Eight electrical pins enter a vacuum gauge's sensor through this end plate. Heights run outward from its vacuum face; angles are about its axis.
- Chamber: 25.6 mm bore, opening at 2.5 mm into a seat of 26.4 mm that ends at 3.5 mm. The joint is welded from outside and may trap no gas.
- Pins: 1 mm, on a 16 mm circle, the first at 22.5 degrees, then every 45. Each is fused into a glass bead 3 mm across and 2.5 mm long, which the weld's heat must not crack.
- Electrode screen: its 8 x 6 mm foot is spot welded to the vacuum face, in the middle.
- Temperature sensor: its face is at 5.8 mm, behind a silicone pad to be squeezed to 1.5 mm through a 4.6 mm hole.
- Welding jig: a 2 mm peg at 90 degrees, 4.5 mm from the axis, enters from outside and fixes the angle.
- 2 bar absolute inside, 80 C bake.
- Quantity: 2,000 a year.

Glass close to a weld sets the shape. The disc is 2.5 mm thick, as long as the beads. The weld is kept off it by a raised ring, 1 mm high and 26.35 mm outside, which joins the disc over a width of only 0.8 mm. The weld fuses this ring right through. Below it the disc is 24.8 mm across and stands 0.4 mm clear of the chamber all round, so the gap is open to the vacuum and pumps out.

Pressure asks little: for a plain disc, 1.24 x 0.1 MPa x (12.4 / 2.5)² = 3 MPa. Neighbouring bead seats keep 3.1 mm of steel between them.

A 4 mm stud rises to 4.3 mm, passes through the 4.6 mm hole and squeezes the pad, so the sensor follows the header's own temperature. The blind index hole is 1 mm deep and does not reach the vacuum.

I use 304L, which welds without filler and stands the bake, and turn the disc; the bead seats, index hole and relief are then milled.

The model, in FreeCAD:

```python
"""Header. The weld fuses its lip right through; below that it stands clear of the chamber, so no gas is trapped."""

from math import cos, radians, sin

import FreeCAD as App
import Part
from FreeCAD import Vector

WELD_PLAY = 0.05
HEADER_SEAT_D, HEADER_H, HEADER_T, HEADER_LIP_D = 26.4, 3.5, 2.5, 23.2
HEADER_D, STUD_D, STUD_H = 24.8, 4, 1.8  # the stud carries the header's temperature to the sensor pad
INDEX_Y, INDEX_D, INDEX_DEEP = 4.5, 2, 1  # a peg in the welding jigs lets the header in one way only
PINS = 8
PIN_R = 8
BEAD_D = 3
PIN_START = 180 / PINS


def on_circle(radius, count, start=0):
    return [Vector(radius * cos(a), radius * sin(a), 0) for a in (radians(start + 360 * k / count) for k in range(count))]


PIN_PLACES = on_circle(PIN_R, PINS, PIN_START)

header = Part.makeCylinder(HEADER_D / 2, HEADER_T)
header = header.makeChamfer(0.2, [e for e in header.Edges if e.CenterOfMass.z < 0.01])

# the lip keeps the weld's heat from the glass
top = Vector(0, 0, HEADER_T)
lip = Part.makeCylinder((HEADER_SEAT_D - WELD_PLAY) / 2, HEADER_H - HEADER_T, top)
lip = lip.cut(Part.makeCylinder(HEADER_LIP_D / 2, HEADER_H, top))
stud = Part.makeCylinder(STUD_D / 2, STUD_H, top)
header = header.multiFuse([lip, stud]).removeSplitter()

index = Part.makeCylinder(INDEX_D / 2, INDEX_DEEP + 1, Vector(0, INDEX_Y, HEADER_T - INDEX_DEEP))
pins = [Part.makeCylinder(BEAD_D / 2, HEADER_T + 2, p - Vector(0, 0, 1)) for p in PIN_PLACES]
header = header.cut([index] + pins)

result = header.removeSplitter()
Part.show(result)
```
